This part carries a push from a pinion inside a small cube to a changeable tip outside. Datum: middle of the cube's underside; y rearward, z up; positions 0.7 mm below the top of a 12 mm vertical stroke.

- Guides: front wall at y -16.05, meeting the floor (z 1.5) in a 1.4 mm radius; rails at x ±5, y -14.55, the one at -5 broken from z 14.4 to 24.6 for the pinion, with 0.8 mm ramps at the gap that widen it to z 13.6 to 25.4 at the rail's face; ribs at x ±6.1.
- Slot in that wall: 9 wide, z 17.8 to 33.0; to be covered below the neck.
- Pinion: module 0.7, 11 teeth, shift +0.3, 20°, axis along y at x -4.94, z 19.5, between y -14.4 and -11.7. It slides in from the rear. A wall stands at y -11.6.
- Tip: axis at y -25.05, head top at z 20.6. Dovetail head 4.3 wide, 3.1 at the neck, entering from +x; a groove crosses it at x 2. It should click in.
- Load: 10 N upward, 18 N in a jam.
- 200,000 a year, greased, -10 to 40 °C.

Sliding, gear teeth and a spring catch in one part point to acetal, moulded and parted on the middle plane.

The slider plate is 12 × 1.3 mm and 17.7 mm tall: long enough to resist tipping, and it covers the slot below the neck. In the lowest 5.5 mm of the stroke its top edge stands in the gap of the rail at -5; there the rail at +5 alone backs that edge, and the ramp leads it back on as the arm rises. Its front edges are chamfered 0.6 mm, as a square lower edge would touch the floor radius at the bottom of the stroke.

Eight rack teeth stand behind the plate, near its middle, so the drive hardly cocks it sideways. Their rear ends are pointed to lead the pinion in.

The neck is 8 × 2.6 mm with rounded upper edges. At 18 N it carries 18 × 9.1 = 164 N mm, or about 22 MPa. The head hangs 13 mm down to the tip. A side pocket cores it out, and a 1.3 mm wide tongue between pocket and socket clicks into the tip's groove.

The part in CadQuery (millimetres):

```python
"""Arm."""

import math
import cadquery as cq

DRAFT = 0.5
WALL = 1.2
PLAY = 0.1
LEAD_IN = 0.3
CUBE = 34.5
HALF = CUBE / 2
FRONT_Y = -HALF + WALL  # inside of the front wall
ARM_W, ARM_TOP, NECK_T = 8, 32, 2.6
ARM_REACH, HEAD_DEPTH, HEAD_H = 11.3, 7, 13
ARM_TOP_R, ARM_NOSE_R, ARM_CROOK_R = 1.9, 0.9, 1.2
POCKET_W, POCKET_H, POCKET_R, POCKET_Z, POCKET_FLOOR = 3.6, 7.2, 1, 25.4, 1.6
NOSE_Y = -HALF - ARM_REACH
TIP_Y = NOSE_Y + HEAD_DEPTH / 2
HEAD_Z = ARM_TOP - HEAD_H
SLIDER_W, SLIDER_T, SLIDER_BOTTOM, SLIDER_TOP = 12, 1.3, 13.5, 31.2
SLIDER_Y = FRONT_Y + PLAY + SLIDER_T  # its rear face
RACK_W, RACK_BACK, RACK_TEETH = 2.9, 2.2, (-2, 5)  # teeth counted from the pinion's height
TAIL_W = 4.3
TAIL_NECK = 3.1
TAIL_LAND = 0.5
TAIL_SLOPE = 0.7
TAIL_H = 1.8
TAIL_PLAY = 0.06  # on each side in the socket
TONGUE_W, TONGUE_SLIT, TONGUE_LIFT = 1.3, 0.6, 0.3  # a spring tongue in the socket's roof
DETENT_X, DETENT_W, DETENT_H = 2, 1, 0.35  # its pip clicks into a groove across the head
SOCKET_DEPTH = 1.6
PRESSURE_ANGLE, SHIFT, BACKLASH, TOOTH_ROOT_R = 20, 0.3, 0.15, 0.3  # the pinion is shifted out; shift, backlash and root radius in modules
RACK_MODULE, DRIVE_TEETH = 0.7, 11
DRIVE_R = RACK_MODULE * DRIVE_TEETH / 2
OUTPUT = (-DRIVE_R - (1.25 + SHIFT) * RACK_MODULE, 19.5)  # x, z: the rack's root lies on the middle plane


def dovetail_side(grow=0, top=0):
    wide, narrow = TAIL_W / 2 + grow, TAIL_NECK / 2 + grow
    return [(wide, top), (wide, -TAIL_LAND), (narrow, -TAIL_LAND - TAIL_SLOPE), (narrow, -TAIL_H)]


def dovetail_section(grow=0, top=0):
    side = dovetail_side(grow, top)
    return [(-y, z) for y, z in side] + side[::-1]


def dovetail(length, grow=0):
    """Head of a tip, hanging from z = 0: round where it leads, and running on along +x."""
    lead = (
        cq.Workplane("YZ")
        .polyline([(0, 0), (0, -TAIL_H)] + dovetail_side(grow)[::-1])
        .close()
        .revolve(180, (0, 0), (0, 1))
    )
    return lead.union(cq.Workplane("YZ").polyline(dovetail_section(grow)).close().extrude(length))


def detent(width):
    return (
        cq.Workplane("XZ")
        .polyline([(DETENT_X - DETENT_W / 2, 0), (DETENT_X, -DETENT_H), (DETENT_X + DETENT_W / 2, 0)])
        .close()
        .extrude(width / 2, both=True)
    )


def arm_pocket():
    outline = cq.Sketch().rect(POCKET_W, POCKET_H).vertices().fillet(POCKET_R)
    return (
        cq.Workplane("YZ", origin=(ARM_W / 2, TIP_Y, POCKET_Z))
        .placeSketch(outline)
        .extrude(-(ARM_W - POCKET_FLOOR), taper=DRAFT)
    )


def tip_socket():
    """A sliding dovetail with a flared mouth."""
    mouth = ARM_W / 2
    flare = (
        cq.Workplane("YZ", origin=(mouth - LEAD_IN, 0, 0))
        .polyline(dovetail_section(TAIL_PLAY))
        .close()
        .workplane(offset=LEAD_IN)
        .polyline(dovetail_section(TAIL_PLAY + LEAD_IN, PLAY))
        .close()
        .loft()
    )
    room = dovetail(mouth, TAIL_PLAY).union(flare).cut(detent(TONGUE_W))
    return room.translate((0, TIP_Y, HEAD_Z + SOCKET_DEPTH))


def tongue_room(depth=TAIL_H):
    """Open below, it frees the tongue on three sides from the wall between socket and pocket."""
    root, end, top = POCKET_FLOOR - ARM_W / 2, DETENT_X + DETENT_W / 2, POCKET_H / 2
    tongue = (
        cq.Workplane("XZ")
        .polyline([
            (root, TONGUE_LIFT),
            (DETENT_X - DETENT_W / 2 * (1 + TONGUE_LIFT / DETENT_H), TONGUE_LIFT),
            (DETENT_X, -DETENT_H),
            (end, 0),
            (end, top),
            (root, top),
        ])
        .close()
        .extrude(TONGUE_W / 2, both=True)
    )
    room = (
        cq.Workplane(origin=(root, 0, -depth))
        .box(end + TONGUE_SLIT - root, TONGUE_W + 2 * TONGUE_SLIT, top + depth, centered=(False, True, False))
        .cut(tongue)
    )
    return room.translate((0, TIP_Y, HEAD_Z + SOCKET_DEPTH))


def rack_tooth(less=0):
    """Section of a tooth on the rack's root line; less narrows and lowers it."""
    slope = math.tan(math.radians(PRESSURE_ANGLE))
    half = (math.pi - BACKLASH) * RACK_MODULE / 4 - less
    height = 2.25 * RACK_MODULE - less
    at_root = half + 1.25 * RACK_MODULE * slope
    return [(0, -at_root), (-height, height * slope - at_root), (-height, at_root - height * slope), (0, at_root)]


crook_y, neck_z = NOSE_Y + HEAD_DEPTH, ARM_TOP - NECK_T
teeth = [OUTPUT[1] + k * math.pi * RACK_MODULE for k in range(RACK_TEETH[0], RACK_TEETH[1] + 1)]
rack_y = SLIDER_Y + RACK_W

# Neck and head, drafted to both sides of the middle
arm = (
    cq.Workplane("YZ")
    .moveTo(SLIDER_Y - PLAY, ARM_TOP)
    .lineTo(NOSE_Y, ARM_TOP)
    .lineTo(NOSE_Y, HEAD_Z)
    .lineTo(crook_y, HEAD_Z)
    .lineTo(crook_y, neck_z - ARM_CROOK_R)
    .tangentArcPoint((crook_y + ARM_CROOK_R, neck_z), relative=False)
    .lineTo(SLIDER_Y - PLAY, neck_z)
    .close()
    .extrude(ARM_W / 2, taper=DRAFT)
)
arm = arm.faces(">X").edges(">Z").fillet(ARM_TOP_R)
arm = (
    arm.edges()
    .filter(lambda e: e.Center().y < NOSE_Y + PLAY and e.Center().z > HEAD_Z + 1 and e.Center().x > PLAY)
    .fillet(ARM_NOSE_R)
)
arm = arm.mirror("YZ", union=True)
arm = arm.cut(arm_pocket()).cut(tip_socket()).cut(tongue_room())

# Slider plate, which also closes the slot below the neck
plate_y, bevel = SLIDER_Y - SLIDER_T, 2 * LEAD_IN
plate = (
    cq.Workplane("YZ")
    .polyline([
        (plate_y + bevel, SLIDER_BOTTOM),
        (SLIDER_Y, SLIDER_BOTTOM),
        (SLIDER_Y, SLIDER_TOP),
        (plate_y + bevel, SLIDER_TOP),
        (plate_y, SLIDER_TOP - bevel),
        (plate_y, SLIDER_BOTTOM + bevel),
    ])
    .close()
    .extrude(SLIDER_W / 2, taper=DRAFT)
    .mirror("YZ", union=True)
)
arm = arm.union(plate)

# Rack, with rounded roots
rack = (
    cq.Workplane("XZ", origin=(0, rack_y - LEAD_IN, 0))
    .polyline(
        [(RACK_BACK, SLIDER_BOTTOM), (0, SLIDER_BOTTOM)]
        + [(x, tooth_z + z) for tooth_z in teeth for x, z in rack_tooth()]
        + [(0, ARM_TOP), (RACK_BACK, ARM_TOP)]
    )
    .close()
    .extrude(RACK_W)
    .edges("|Y")
    .filter(lambda e: abs(e.Center().x) < PLAY and SLIDER_BOTTOM + PLAY < e.Center().z < ARM_TOP - PLAY)
    .fillet(TOOTH_ROOT_R * RACK_MODULE)
)
arm = arm.union(rack)

# The ends of its teeth are pointed, to lead the pinion in
arm = arm.union(
    cq.Workplane(origin=(0, rack_y - LEAD_IN, SLIDER_BOTTOM))
    .box(RACK_BACK, LEAD_IN, ARM_TOP - SLIDER_BOTTOM, centered=False)
)
for tooth_z in teeth:
    arm = arm.union(
        cq.Workplane("XZ", origin=(0, rack_y - LEAD_IN, tooth_z))
        .polyline(rack_tooth())
        .close()
        .workplane(offset=-LEAD_IN)
        .polyline(rack_tooth(LEAD_IN))
        .close()
        .loft()
    )

result = arm
```
